- Keeps three cable sockets on a moving print head, and takes the cable's pull so that no contact feels it.
- Datum: a vertical 4.4 mm hole in the head's base, at the base's flat underside. The base has a captive M4 nut above, and its rear face is 14 mm behind the hole.
- Sockets, wired first and then latched from above into a panel 1.4 to 2.5 mm thick: 3.9 x 9.9, 3.9 x 6.9 and 6.9 x 3.9 mm, each with a catch 3 wide that stands out by 1.4. Plugs come from below.
- Cable: leaves upward in a boot 7 mm across and 18 long; it drags with 3 N in any direction, at every stroke.
- Keep clear: a fan from 10 mm to the left; the hot end's clamp from 3.5 mm to the left and 2 mm up, which lies behind the base and draws out to the rear; and a gear more than 19 mm up, as far back as 27.2 mm.
- 150 a year.

One M4 screw in the hole holds it. A single screw would let it turn, so the tray's front wall lies against the base's rear face and keeps it square.

The tray is 14 mm wide and 32 long. Its 2 mm floor is the sockets' panel, with three cut-outs 0.2 mm large, because printed holes come out small. Walls 10 mm high stiffen it. It begins 3 mm left of the hole, 7 mm clear of the fan and 0.5 mm clear of the hot end's clamp.

A post, 8 x 10 mm, rises from the side wall behind the gear, with 4.8 mm between them. The boot lies in a shallow round bed on it, and two cable ties through slots bind it there. The pull goes into the post, and the cores below hang slack.

It is solid ABS, printed on the tray's floor, so the cable's drag bends the 5 mm foot along the layers and doesn't peel them apart. The post is bent across them, but 3 N is little for its section.

CAD program (FreeCAD, mm):

```python
"""Loom holder. Screwed under the base. The tray carries three sockets, and the post takes the loom's pull and bending off them.

The base's hole stands at x = 25, y = 14, and its underside at z = 47; x runs to the right, y to the rear and z up.
"""

import FreeCAD as App
import Part
from FreeCAD import Vector

HOLE_SHRINK = 0.2  # a printed hole comes out up to so much small, and is drawn with that allowance
TIE_W = 2.5
TIE_T = 1
BODY_D = 28
BASE_H = 13
BASE_Z = 53.5
BASE_FOOT = BASE_Z - BASE_H / 2
SPARE_X = 25
SPARE_HOLE = 4.4
FILAMENT_Y = BODY_D / 2
HOLDER_T = 5
HOLDER_FOOT_R = 4.5
HOLDER_Z = BASE_FOOT - HOLDER_T
TRAY_X, TRAY_W, TRAY_L, TRAY_H, TRAY_WALL = 29, 14, 32, 10, 2  # its floor is the sockets' panel; they latch in 1.4 to 2.5
POST_W, POST_L, POST_Y, POST_TOP, POST_BAR, POST_TIES = 8, 10, 51, 81, 3.5, (69, 77)
POST_X = TRAY_X + TRAY_W / 2 - TRAY_WALL
CONTACT_PITCH = 3
HOUSING_RIM = 0.9
LATCH_W = 3
CATCH_H = 1.4
CONNECTORS = {"fan": (1, 3, 36), "sensor": (1, 2, 47), "heater": (2, 1, 55)}
BOOT_D = 7
BOOT_L = 18
BOOT_Z = 65
BOOT_BED = 1
BOOT_X = POST_X + BOOT_BED - BOOT_D / 2


def housing(rows, ways):
    """A connector's section."""
    return rows * CONTACT_PITCH + HOUSING_RIM, ways * CONTACT_PITCH + HOUSING_RIM


left, right, taper = TRAY_X - TRAY_W / 2, TRAY_X + TRAY_W / 2, 2

# foot, whose left side leaves the round where the line to the tray's corner crosses it
run, rise = left - (SPARE_X - HOLDER_FOOT_R), BODY_D - FILAMENT_Y
t = 2 * HOLDER_FOOT_R * run / (run**2 + rise**2)
round_start = Vector(SPARE_X - HOLDER_FOOT_R + t * run, FILAMENT_Y + t * rise, HOLDER_Z)
round_end = Vector(SPARE_X + HOLDER_FOOT_R, FILAMENT_Y, HOLDER_Z)
rear_right = Vector(right - taper, BODY_D, HOLDER_Z)
rear_left = Vector(left, BODY_D, HOLDER_Z)
outline = Part.Wire([
    Part.Arc(round_start, Vector(SPARE_X, FILAMENT_Y - HOLDER_FOOT_R, HOLDER_Z), round_end).toShape(),
    Part.LineSegment(round_end, rear_right).toShape(),
    Part.LineSegment(rear_right, rear_left).toShape(),
    Part.LineSegment(rear_left, round_start).toShape(),
])
foot = Part.Face(outline).extrude(Vector(0, 0, HOLDER_T))
foot = foot.cut(Part.makeCylinder(SPARE_HOLE / 2, HOLDER_T, Vector(SPARE_X, FILAMENT_Y, HOLDER_Z)))

# tray, whose front wall lies on the base and keeps it square
corners = [
    (left, BODY_D),
    (right - taper, BODY_D),
    (right, BODY_D + taper),
    (right, BODY_D + TRAY_L),
    (left, BODY_D + TRAY_L),
]
outline = Part.makePolygon([Vector(x, y, HOLDER_Z) for x, y in corners + corners[:1]])
tray = Part.Face(outline).extrude(Vector(0, 0, TRAY_H))
tray = tray.cut(Part.makeBox(
    TRAY_W - 2 * TRAY_WALL, TRAY_L - 2 * TRAY_WALL, TRAY_H,
    Vector(left + TRAY_WALL, BODY_D + TRAY_WALL, HOLDER_Z + TRAY_WALL),
))

# Micro-Fit panel cut-outs, each with a notch for the catch
for rows, ways, y in CONNECTORS.values():
    wide, long = housing(rows, ways)
    wide_hole, long_hole = wide + HOLE_SHRINK, long + HOLE_SHRINK
    notch_w = LATCH_W + HOLE_SHRINK
    socket = Part.makeBox(wide_hole, long_hole, TRAY_WALL, Vector(TRAY_X - wide_hole / 2, y - long_hole / 2, HOLDER_Z))
    notch = Part.makeBox(wide / 2 + CATCH_H + HOLE_SHRINK / 2, notch_w, TRAY_WALL, Vector(TRAY_X, y - notch_w / 2, HOLDER_Z))
    tray = tray.cut(socket.fuse(notch).removeSplitter())

# post with a bed for the loom's boot and two slots for ties
post = Part.makeBox(POST_W, POST_L, POST_TOP - HOLDER_Z, Vector(POST_X, POST_Y - POST_L / 2, HOLDER_Z))
boot = Part.makeCylinder(BOOT_D / 2, BOOT_L, Vector(BOOT_X, POST_Y, BOOT_Z))
boot.rotate(Vector(BOOT_X, POST_Y, BOOT_Z), Vector(0, 0, 1), 180)  # keeps the seam out of the bed
post = post.cut(boot)
for z in POST_TIES:
    slot_h = TIE_W + 0.5
    post = post.cut(Part.makeBox(TIE_T + 0.8, POST_L, slot_h, Vector(POST_X + POST_BAR, POST_Y - POST_L / 2, z - slot_h / 2)))

result = foot.multiFuse([tray, post]).removeSplitter()
Part.show(result)
```
